Design the moving side of a clamp that holds a camera's dovetail plate. Heights (z) are from the shelf under the clamp, x from the dovetail's middle, y along it.

- Dovetail: 38 mm wide, lying at z = 12. Its lower edge is 0.8 high, then a 45° flank runs in by 3 mm. The camera's underside is at z = 25.
- Clamp body: 80 mm long, face at x = 19, with a groove from z = 4 to 8.5 reaching in to x = 13.
- An M6 stud passes at y = 0, z = 6.5. A knob on it, Ø10.5, presses inward at x = 27.
- A Ø7 push button passes at y = 27, z = 6.25.
- Two Ø4 springs at y = ±9.5, z = 6.25 push the part open, by 1.2 mm at most.
- The camera, 200 N, may hang upside down. The part must not cock when tightened.
- 150 a year.

The knob pushes low, at z = 6.5, while the dovetail pushes back above z = 12. That couple would tip a plain block. A tongue along the jaw therefore runs 5.5 mm into the body's groove, 4.4 mm thick in 4.5, and keeps it upright. The springs press on its end.

I mill the jaw from 6061-T6 flat bar: a disc cutter forms both sides of the tongue and a dovetail cutter the 45° flank. The flank ends in a lip at x = 16.3, which reaches 2.7 mm over the plate's edge. With the camera upside down each side carries about 100 N, and the 45° wedge pushes the jaw out with the same 100 N.

The jaw's body starts at x = 20.5, so it closes on the dovetail and never on the clamp's face. It stands 0.5 mm above the shelf to slide freely. Stud and button pass through Ø6.6 and Ø7.2 holes, and the outer edges are rounded for the hand.

CAD program (CadQuery, mm):

```python
"""Clamp jaw."""

import cadquery as cq

CLEAR = {2: 2.4, 2.5: 2.9, 3: 3.4, 4: 4.5, 5: 5.5, 6: 6.6}  # ISO 273 medium
CLAMP_L = 80
CLAMP_FLOOR = 12
CLAMP_TOP = 16.5
RAIL_W = 38
RAIL_LAND = 0.8
RAIL_FLANK = 3
LIP_X = RAIL_W / 2 - RAIL_FLANK + 0.3
GROOVE_Z = (4, 8.5)
TONGUE_X = 13.5
TONGUE_PLAY = 0.1
JAW_X, JAW_R, JAW_EDGE, JAW_LIFT = (20.5, 27), 4, 1, 0.5
STUD_Z = 6.5
RELEASE_Y = 27
RELEASE_D = 7
RELEASE_PLAY = 0.2
RELEASE_Z = sum(GROOVE_Z) / 2


def panel(x0, x1, width, radius):
    """A rectangle with round corners, on the middle line."""
    return (
        cq.Sketch()
        .push([((x0 + x1) / 2, 0)])
        .rect(x1 - x0, width)
        .reset()
        .vertices()
        .fillet(radius)
    )


def flank(z):
    """Half the dovetail's width at a height above the shelf."""
    return RAIL_W / 2 + RAIL_LAND + CLAMP_FLOOR - z


LIP_LOW = flank(0) - LIP_X  # height at which a jaw's flank ends

inner, outer = JAW_X
low, high = GROOVE_Z[0] + TONGUE_PLAY / 2, GROOVE_Z[1] - TONGUE_PLAY / 2

# round the top's outer edge and ends
blend = (
    cq.Workplane("XY")
    .placeSketch(panel(0, outer, CLAMP_L, JAW_R))
    .extrude(CLAMP_TOP)
    .faces(">Z")
    .edges()
    .fillet(JAW_EDGE)
)

jaw = (
    cq.Workplane("XZ")
    .polyline([
        (inner, JAW_LIFT),
        (outer, JAW_LIFT),
        (outer, CLAMP_TOP),
        (LIP_X, CLAMP_TOP),
        (LIP_X, LIP_LOW),
        (inner, flank(0) - inner),
        (inner, high),
        (TONGUE_X, high),
        (TONGUE_X, low),
        (inner, low),
    ])
    .close()
    .extrude(CLAMP_L / 2, both=True)
    .intersect(blend)
)

outside = cq.Workplane("YZ", origin=(outer, 0, 0))
jaw = (
    jaw.copyWorkplane(outside)
    .pushPoints([(0, STUD_Z)])
    .hole(CLEAR[6], outer - TONGUE_X)
    .copyWorkplane(outside)
    .pushPoints([(RELEASE_Y, RELEASE_Z)])
    .hole(RELEASE_D + RELEASE_PLAY, outer - TONGUE_X)
)

result = jaw
```
